Design the upper half of a tripod leg, 9,000 a year. Datum is its lower end, where it butts on the lower half.

- A 16 mm square spigot, 16.16 coated, enters 110 mm from below, set 0.4 mm toward the outer face. Its 5 mm spring button must latch through one side face at 85 mm.
- The leg pivots on an M6 bolt at 928 mm, between lugs 20.4 mm apart before coating. The lugs reach 10 mm above the bolt. The bolt runs parallel to the button.
- A tie rope's eye sits on the face toward the tripod's centre at 607 mm. Its threaded insert has a 5.9 mm body.
- A forged ornament closes the top, with a shank reaching 16 mm inside.

The foot load bends the leg with 56 Nm at the eye and 33 Nm at the lower end. The leg stands outdoors and is coated black, 0.08 mm a face.

A square section keeps the leg from twisting on its spigot, and 20 mm fits the fork with room for the coats. I choose stock 20 x 20 x 1.5 mm tube in S235, sawn square and drilled in a jig. Its 17 mm bore takes the coated spigot with 0.84 mm of play, which also leaves room for the tube's inner seam.

The worst section is at the eye, where a 6.2 mm hole weakens the inner face: 56 Nm over about 480 mm³ is some 120 MPa, half of yield. That hole is drilled through one wall only and leaves room for the coat round the insert.

The bolt hole is 6.4 mm through both walls. The latch hole is 6 mm through one wall, set 0.4 mm off centre because the spigot lies toward the outer wall. The tube is 965 mm long, so it ends 37 mm above the bolt and the ornament's shank stays clear of it.

The model, in CadQuery:

```python
"""Upper tube.

The origin is on the pivot bolt's axis, 928 mm above the lower end;
z points up the leg and x toward its outer face.
"""

import cadquery as cq

TUBE, TUBE_R = 20, 2
TUBE_WALL = 1.5
TUBE_TOP = 37
UPPER_L = 965
SPIGOT_X = 0.4  # it is welded against the outer wall, where the load lays it in the upper tube too, so the seam stays flush
BUTTON_AT = 85
LATCH_HOLE = 6
EYE_AT = -321  # the stay's eye
BOLT_HOLE = 6.4  # ISO 273 fine, for M6
RIVNUT_HOLE = 6.2
SEAM = TUBE_TOP - UPPER_L


def square_tube(side, wall, corner, length):
    bore = (
        cq.Workplane("XY")
        .rect(side - 2 * wall, side - 2 * wall)
        .extrude(length)
        .edges("|Z")
        .fillet(corner - wall)
    )
    return (
        cq.Workplane("XY")
        .rect(side, side)
        .extrude(length)
        .edges("|Z")
        .fillet(corner)
        .cut(bore)
    )


bolt_hole = cq.Workplane("XZ").circle(BOLT_HOLE / 2).extrude(TUBE, both=True)
rivnut_hole = (
    cq.Workplane("YZ", origin=(0, 0, EYE_AT))
    .circle(RIVNUT_HOLE / 2)
    .extrude(-TUBE)
)
latch_hole = (
    cq.Workplane("XZ", origin=(SPIGOT_X, 0, SEAM + BUTTON_AT))
    .circle(LATCH_HOLE / 2)
    .extrude(TUBE)
)

result = (
    square_tube(TUBE, TUBE_WALL, TUBE_R, UPPER_L)
    .translate((0, 0, SEAM))
    .cut(bolt_hole)
    .cut(rivnut_hole)
    .cut(latch_hole)
)
```
